Shoe tips can slide under the front of our guide robot, where the body shell ends 50 above the floor. We want a lip there that keeps them out as far as ramps allow.

Measure from the floor under the robot's centre: x across, -y forward, z up. The shell is 3 thick. Near its hem the outside follows (u² + u⁸)/2 + 0.26v + 0.74v⁴ = 1 in plan, with u = |x|/323 and v = -y/325. A rubber bumper, 520 wide, covers the shell's outside from z = 52 up. Inside, two floor sensors hang at x = ±165, with their undersides at z = 64 and their outer faces at y = -296; they must see straight down.

The nearest wheels may touch the floor at y = -199. They are casters, which swivel about x = ±208, y = -224 and sweep a radius of 63. The robot meets 1:12 ramps and 8 mm sills, and the floor gets mopped. 20 a year.

Ramps settle how low the lip may hang. Its front is 126 ahead of the nearest wheel contact, so a 1:12 ramp takes 126/12 = 10.5 of its clearance. I end it 22 above the floor, which leaves 11.5, still more than a sill.

It is 520 wide, like the bumper, and its edge is level at 22 from end to end, which guards the casters too. A lip 430 wide, whose edge runs out at the hem in half an ellipse, would leave them open: at x = ±208 its edge would already be 43 above the floor, and beyond ±215 the gap would be the full 50, so a shoe tip could get in front of a caster. Beyond ±260 the hem turns away to the sides, and there the gap stays 50.

On its inside the lip tapers from 5.7 thick at the hem to 4 at z = 44 and below, which clears the swivelling casters by nearly 3; 5.7 all the way down would leave only 1.3. Were it 4 thick right up to the hem, only 1.2 would join it to its tongue. At that length it is printed in two halves, which are mirror images. Each ends 0.3 short of the middle, to allow for errors in printing, and is glued on by its own tongue. The model below is the half at x > 0. Sintered nylon suits the curved, stepped section, with no tool for 40 halves a year.

At the hem the lip is 5.7 thick, and its outer face sits 0.3 inside the shell's outside, so no edge stands proud. Above, a tongue 2.9 thick rises 13 behind the shell as a gluing face, with 0.1 for the glue. It stops at z = 63, just under the floor sensors.

The part in build123d (millimetres):

```python
"""Skirt. The black lip under the front bumper, which keeps toes out; it is bonded behind the hem.
This is its half at x > 0; the other half is the mirror image.

It is drawn from the floor under the robot's centre, x across, -y forward, z up, and then turned 45 degrees about z for printing."""

import functools
import math
from bisect import bisect
from build123d import *

ROWS = [(0, 322, 325), (150, 324, 325), (250, 321, 321), (340, 309, 310), (405, 294, 296), (520, 264, 264), (650, 235, 228),
        (800, 216, 200), (1000, 202, 178), (1200, 192, 163), (1330, 185, 156), (1520, 176, 149)]
WALL = 3
BOND = 0.1
DRAFT = 3  # of the formed shells at their side seams
HEM_Z = 50
SKIRT_W, SKIRT_Z, SKIRT_LAP = 520, 22, 13  # the width of both halves together
LIP_T, TAPER_Z = 4, 44  # the lip is so thick up to this height, to clear the swivelling casters
BACKING_PLAY = 0.3


@functools.cache
def slopes(i):
    """The slope at each row of a natural spline through column i."""
    h = [b[0] - a[0] for a, b in zip(ROWS, ROWS[1:])]
    rate = [(b[i] - a[i]) / step for a, b, step in zip(ROWS, ROWS[1:], h)]
    m = [0] * len(ROWS)
    for _ in range(40):
        inner = [(h[k] * (3 * rate[k - 1] - m[k - 1]) + h[k - 1] * (3 * rate[k] - m[k + 1])) / (2 * (h[k - 1] + h[k])) for k in range(1, len(h))]
        m = [(3 * rate[0] - m[1]) / 2, *inner, (3 * rate[-1] - m[-2]) / 2]
    return m


@functools.cache
def girth(z):
    """Half width and half depth of the skin at height z."""
    k = min(max(bisect([r[0] for r in ROWS], z) - 1, 0), len(ROWS) - 2)
    h = ROWS[k + 1][0] - ROWS[k][0]
    t = (z - ROWS[k][0]) / h
    return [(1 + 2 * t) * (1 - t) ** 2 * ROWS[k][i] + t * (1 - t) ** 2 * h * slopes(i)[k]
            + t * t * (3 - 2 * t) * ROWS[k + 1][i] + t * t * (t - 1) * h * slopes(i)[k + 1] for i in (1, 2)]


def level(x, y, z):
    """Zero on the front half of the skin, negative inside: a rounded square with crowned faces and drafted sides."""
    a, b = girth(z)
    u, v = abs(x) / a, -y / b
    lean = 5 * math.tan(math.radians(DRAFT)) * b / a
    return (u ** 2 + u ** 8) / 2 + lean * v + (1 - lean) * v ** 4 - 1


def root(f, low, high):
    """Where f, rising from low to high, passes zero."""
    for _ in range(32):
        mid = (low + high) / 2
        low, high = (mid, high) if f(mid) < 0 else (low, mid)
    return low


def normal(x, y, z):
    steps = ((0.01, 0, 0), (0, 0.01, 0), (0, 0, 0.01))
    return Vector(*(level(x + i, y + j, z + k) - level(x - i, y - j, z - k) for i, j, k in steps)).normalized()


def rib(z, offset, spans=28):
    """The front half of the skin's outline at height z, offset outward."""
    a, b = girth(z)
    points = []
    for k in range(spans + 1):
        c, s = a * math.cos(math.pi * k / spans), -b * math.sin(math.pi * k / spans)
        r = root(lambda r: level(r * c, r * s, z), 0.9, 1.5)
        n = normal(r * c, r * s, z)
        out = offset / (n.X ** 2 + n.Y ** 2)
        points.append(Vector(r * c + out * n.X, r * s + out * n.Y if 0 < k < spans else 0, z))
    return Edge.make_spline(points, parameters=list(range(spans + 1)))


def heights(z0, z1):
    count = max(round((z1 - z0) / 45), 4)
    return [z0 + (z1 - z0) * k / count for k in range(count + 1)]


@functools.cache
def half_wall(z0, z1, outer, inner):
    """The front half of a wall between two offsets of the skin."""
    wires = []
    for z in heights(z0, z1):
        a, b = rib(z, outer), rib(z, inner)
        wires.append(Wire([a, Edge.make_line(a @ 1, b @ 1), b, Edge.make_line(b @ 0, a @ 0)]))
    return Solid.make_loft(wires)


def prism(outline):
    """An outline, taken through the front half."""
    return Solid.extrude(Plane.XZ * outline.face(), (0, -400, 0))


def tapered_wall():
    """The wall of lip and tongue: LIP_T thick up to TAPER_Z, then thicker toward its inside up to the hem."""
    slim, wires = -BACKING_PLAY - LIP_T, []
    for z, inner in ((SKIRT_Z - 5, slim), (TAPER_Z, slim), (HEM_Z, -2 * WALL), (HEM_Z + SKIRT_LAP, -2 * WALL)):
        a, b = rib(z, -BACKING_PLAY), rib(z, inner)
        wires.append(Wire([a, Edge.make_line(a @ 1, b @ 1), b, Edge.make_line(b @ 0, a @ 0)]))
    return Solid.make_loft(wires, ruled=True)


DIAGONAL = 45  # degrees about z: each half lies along the diagonal of the printer's chamber

with BuildSketch(mode=Mode.PRIVATE) as outline:
    with Locations((BACKING_PLAY, SKIRT_Z)):  # each half ends just short of the middle
        Rectangle(SKIRT_W / 2 - BACKING_PLAY, 2 * (HEM_Z - SKIRT_Z), align=(Align.MIN, Align.MIN))
with BuildPart(mode=Mode.PRIVATE) as lip:
    add(tapered_wall())
    add(half_wall(HEM_Z - BACKING_PLAY, HEM_Z + SKIRT_LAP + 5, WALL, -WALL - BOND), mode=Mode.SUBTRACT)
    add(prism(outline.sketch), mode=Mode.INTERSECT)
with BuildPart() as part:
    add(lip.part, rotation=(0, 0, DIAGONAL))

result = part.part
```
